Five groups of LEDs on one flat board light the robot's face: an upper and a lower arc in each eye, and the mouth. Each group must light its own window only. 100,000 a year.

Datum: the board's front face, on the centre line at eye height. The eyes are 23.2 mm across, centred at x ±25.5. The mouth is 32 mm wide and lies between z −14 and −21.5. A milky lens closes all windows. Its back is curved: it stands about 17 mm ahead of the board at each eye's inner edge, 13 mm at its centre, 5 mm at its outer edge, and 19 mm at the mouth.

The face panel's bosses end 1.5 mm ahead of the board, at (0, 9.1) and (±23.5, −22.9). Screws of 2.6 mm pass from the board into them. A black rubber microphone boot, 8 mm across and 4.1 mm high, stands on the board at (0, −24.9).

Light leaks wherever a wall stops short, so I build cups that reach from the board to the lens. Two round cups open from 22.5 mm at the board to about 23 mm at the front, and a 1.6 mm wall across each one parts the upper arc from the lower. A third cup, 36 by 10.4 mm outside, serves the mouth. Their front ends are cut to the lens's curve, 0.1 mm behind it.

A web 1.5 mm thick ties the cups together and fills the gap between board and bosses, so the board's own three screws clamp it. The holes are 2.9 mm.

The microphone's boot stands partly under the mouth cup, and I notch the cup round it with about 0.4 mm to spare. The black boot closes most of that opening itself.

Black ABS blocks the light without paint. All walls run fore and aft with draft, so an injection mould without side cores makes it.

The part in CadQuery (millimetres):

```python
"""Light baffle, drawn in the robot's place: it faces -y, and z is the height above the ground. The brief's datum lies at (0, -30.5, 168.9)."""

import math
import cadquery as cq

WALL = 2.0
DRAFT = 0.7  # degrees, on bosses, ribs and pockets
SHUT = 3.2  # degrees, where the halves of a mould close on each other
LEAN = 1.2  # degrees, of the skins at their parting line
GAP = 0.1  # between mouldings that meet
BIG = dict(clear=2.9)
# height, half width, depth, exponent of the outline
BODY = [(44, 37.4, 37.6, 3.9), (52, 40.8, 42.2, 3.7), (61, 43.8, 44.9, 3.35), (72, 45.2, 45.8, 3.0), (86, 44, 44.7, 2.75), (100, 41.7, 41.4, 2.55), (107, 40.6, 39.1, 2.4),
        (112, 40.6, 37.6, 2.3), (116, 43, 37.9, 2.15), (123, 49.4, 42, 2.05), (131, 54.2, 47.2, 2.05), (142, 57.4, 51.6, 2.05), (156, 58.4, 53.4, 2.05),
        (170, 56.9, 52.2, 2.05), (183, 52, 47.6, 2.05), (194, 44.2, 40.5, 2.05), (202, 35, 32.3, 2.05), (209, 21.8, 20.2, 2.05), (213, 0, 0, 2.05)]
EYE_X = 25.5
EYE_Z = 168.9
EYE_R = 11.6
MIC_Z = 144
BOOT_D = 8
BOOT_H = 4.1
LENS_T, CUP_WALL = 1.2, 1.2
MOUTH_CUP = (35.6, 10, 151.5)  # width, height, middle
FACE_BOARD_Y = -30.5
FACE_BOARD_SCREWS, BAFFLE_WEB = [(0, 178), (23.5, 146), (-23.5, 146)], 1.5
FORE = (0, -1, 0)
AFT = (0, 1, 0)


def spline(knots, values):
    """The natural cubic spline through the values, as a function of the knots' measure."""
    h = [b - a for a, b in zip(knots, knots[1:])]
    upper, right = [0], [0]
    for i in range(1, len(h)):
        pivot = 2 * (h[i - 1] + h[i]) - h[i - 1] * upper[-1]
        right.append((6 * ((values[i + 1] - values[i]) / h[i] - (values[i] - values[i - 1]) / h[i - 1]) - h[i - 1] * right[-1]) / pivot)
        upper.append(h[i] / pivot)
    bend = [0] * len(knots)
    for i in range(len(h) - 1, 0, -1):
        bend[i] = right[i] - upper[i] * bend[i + 1]

    def at(s):
        i = min(max(sum(knot <= s for knot in knots) - 1, 0), len(h) - 1)
        t = (s - knots[i]) / h[i]
        return (1 - t) * values[i] + t * values[i + 1] - h[i] ** 2 / 6 * t * (1 - t) * ((2 - t) * bend[i] + (1 + t) * bend[i + 1])
    return at


def laid(rows, wall, count):
    """The rows at even steps along their profile, each moved inward by wall and given its steepness."""
    after = [(z, -a, -b, n) for z, a, b, n in rows[-2:-5:-1]]  # past the pole the profile runs on, mirrored
    rows = rows + after
    knots = [0]
    for p, q in zip(rows, rows[1:]):
        knots.append(knots[-1] + math.hypot(q[0] - p[0], (q[1] - p[1] + q[2] - p[2]) / 2))
    curves = [spline(knots, column) for column in zip(*rows)]
    end, out = knots[-1 - len(after)] - 0.8, []
    for k in range(count):
        s = end * k / (count - 1)
        z, a, b, n = [f(s) for f in curves]
        dz, da, db, _ = [(f(s + 0.01) - f(s - 0.01)) / 0.02 for f in curves]
        flare = (da + db) / 2
        lift = wall * flare / math.hypot(dz, flare)
        half = a - (wall * math.hypot(dz, da) - da * lift) / dz
        depth = b - (wall * math.hypot(dz, db) - db * lift) / dz
        if half > 0.4 and depth > 0.4:
            out.append((z + lift, half, depth, n, min(math.hypot(1, flare / dz), 4)))
    return out


def section(z, half, depth, n, steep):
    """A level outline of the front half, which begins at y = 0 and leans in from there by the draft."""
    steps = 16
    lean = min(math.tan(math.radians(LEAN)) * steep * depth, 0.3 * half)

    def point(t):
        c, s = math.cos(t), math.sin(t)
        size = (abs(c) ** n + abs(s) ** n) ** (1 / n)
        c, s = c / size, s / size
        return cq.Vector((half - lean * s) * c, -depth * s, z)

    points, pace = [point(math.pi * k / steps) for k in range(steps + 1)], math.pi / steps
    ways = [cq.Vector(-lean * pace, -depth * pace, 0), cq.Vector(-lean * pace, depth * pace, 0)]
    front = cq.Edge.makeSpline(points, tangents=ways, parameters=list(range(steps + 1)), scale=False)
    return cq.Wire.assembleEdges([front, cq.Edge.makeLine(points[-1], points[0])])


def boss(tip, way, d, long, draft=DRAFT):
    """A round post that grows from its tip toward its root."""
    return cq.Solid.makeCone(d / 2, d / 2 + long * math.tan(math.radians(draft)), long, cq.Vector(*tip), cq.Vector(*way))


def facing(x, y, z, way=FORE):
    return cq.Workplane(cq.Plane(origin=(x, y, z), xDir=(1, 0, 0), normal=way))


def pad(plane, w, h, r, long, draft=DRAFT):
    """A rounded block that narrows away from its plane."""
    outline = cq.Sketch().rect(w, h)
    if r:
        outline = outline.vertices().fillet(r).reset()
    return plane.placeSketch(outline).extrude(long, taper=draft)


def head(wall=0.0):
    """The front half of head and torso without the ears, wall inside their skin."""
    return cq.Solid.makeLoft([section(*row) for row in laid(BODY, wall, 50)])


def boot_notch():
    return boss((0, FACE_BOARD_Y, MIC_Z), FORE, BOOT_D + 0.9, BOOT_H + 0.3, -SHUT)


wide, high, middle = MOUTH_CUP

# the web from cup to cup, with the screw holes
lugs = (
    facing(0, FACE_BOARD_Y, 0)
    .pushPoints([(x - math.copysign(2, x), z + 5) for x, z in FACE_BOARD_SCREWS[1:]])
    .rect(11, 16.5)
    .extrude(BAFFLE_WEB)
    .edges("|Y")
    .fillet(2)
)
holes = facing(0, FACE_BOARD_Y, 0).pushPoints(FACE_BOARD_SCREWS).circle(BIG["clear"] / 2).extrude(BAFFLE_WEB)
baffle = (
    facing(0, FACE_BOARD_Y, 0)
    .moveTo(*FACE_BOARD_SCREWS[0])
    .rect(2 * EYE_X - 10, 6)
    .extrude(BAFFLE_WEB)
    .union(lugs)
    .cut(holes)
)

for s in (1, -1):
    x = s * EYE_X
    baffle = (
        baffle
        .union(cq.Workplane(obj=boss((x, FACE_BOARD_Y - 20, EYE_Z), AFT, 2 * (EYE_R + CUP_WALL), 20, 1.2)))
        .cut(cq.Workplane(obj=boss((x, FACE_BOARD_Y, EYE_Z), FORE, 2 * EYE_R - 0.7, 21, 1.2)))
        .union(pad(facing(x, FACE_BOARD_Y, EYE_Z), 2 * EYE_R + 1, 1.6, 0, 20))  # parts the upper arc's light from the lower one's
    )

result = (
    baffle
    .union(pad(facing(0, FACE_BOARD_Y, middle), wide + 0.4, high + 0.4, 2.6, 22))
    .cut(pad(facing(0, FACE_BOARD_Y - 23, middle, AFT), wide - 2 * CUP_WALL + 0.2, high - 2 * CUP_WALL + 0.2, 1.4, 24))
    .cut(cq.Workplane(obj=boot_notch()))
    .intersect(cq.Workplane(obj=head(WALL + 2 * GAP + LENS_T)))
)
```
